A drone's speed controller heats up most in 5 s bursts. A spreader must soak up and share the heat of its four transistor groups. Datum: centre of the board's screw pattern, mm.

- Thermal pads, 4.5 × 11.5 mm, cover the groups at (±13, 0) and (±13, −19.8). Their tops lie level, 1.8 mm above the board.
- M3 screws at (±10, ±10) pass through and clamp the spreader between 6 mm wide grommets and spacers.
- A connector, 10 mm wide and 2.9 mm high, stands on the board from y = −28.3 to −22.1, centred on x = 0.
- Bare live metal begins at x = ±15.8 and at y = 18.9.
- Up to 2.5 mm of height is free above the pads.
- 500 a year, as light as will do.

Four groups have to share one flat piece, so I cut it by laser from 1.5 mm 5052 sheet and anodise it. It weighs about 4.3 g and takes 3.9 J a degree: each watt of a 5 s burst warms it by 1.3 K.

At 28 mm wide it stops 1.8 mm short of the live metal on each side. The pads overhang its long edges by 1.25 mm, which insulates them. It runs from y = −25 to 17, so it covers nearly all of the pads' length and keeps 1.9 mm from the live metal behind.

The connector is taller than the gap under the sheet. A notch 12 mm wide and 5 mm deep in the front edge clears it by 1 mm on each side. Four 3.4 mm holes pass the screws, and the corners have a 1.5 mm radius.

The part in FreeCAD (millimetres):

```python
"""Heat spreader."""

import FreeCAD as App
import Part
from FreeCAD import Vector

SUNK_CLEAR = 3.4
STACK_GRID = 20
SPREADER = (28, 42, 1.5)
SPREADER_Y = -4
SPREADER_NOTCH = (12, 5)


def grid(w, l, y=0):
    return [(sx * w / 2, y + sy * l / 2) for sy in (-1, 1) for sx in (-1, 1)]


w, l, t = SPREADER
p = Part.makeBox(w, l, t, Vector(-w / 2, SPREADER_Y - l / 2, 0))
notch = Part.makeBox(
    SPREADER_NOTCH[0],
    2 * SPREADER_NOTCH[1],
    t,
    Vector(-SPREADER_NOTCH[0] / 2, SPREADER_Y - l / 2 - SPREADER_NOTCH[1], 0),
)
p = p.cut(notch)
p = p.makeFillet(1.5, [e for e in p.Edges if e.BoundBox.ZLength > t / 2])
holes = [Part.makeCylinder(SUNK_CLEAR / 2, t, Vector(x, y, 0)) for x, y in grid(STACK_GRID, STACK_GRID)]
p = p.cut(holes)

result = p
Part.show(result)
```
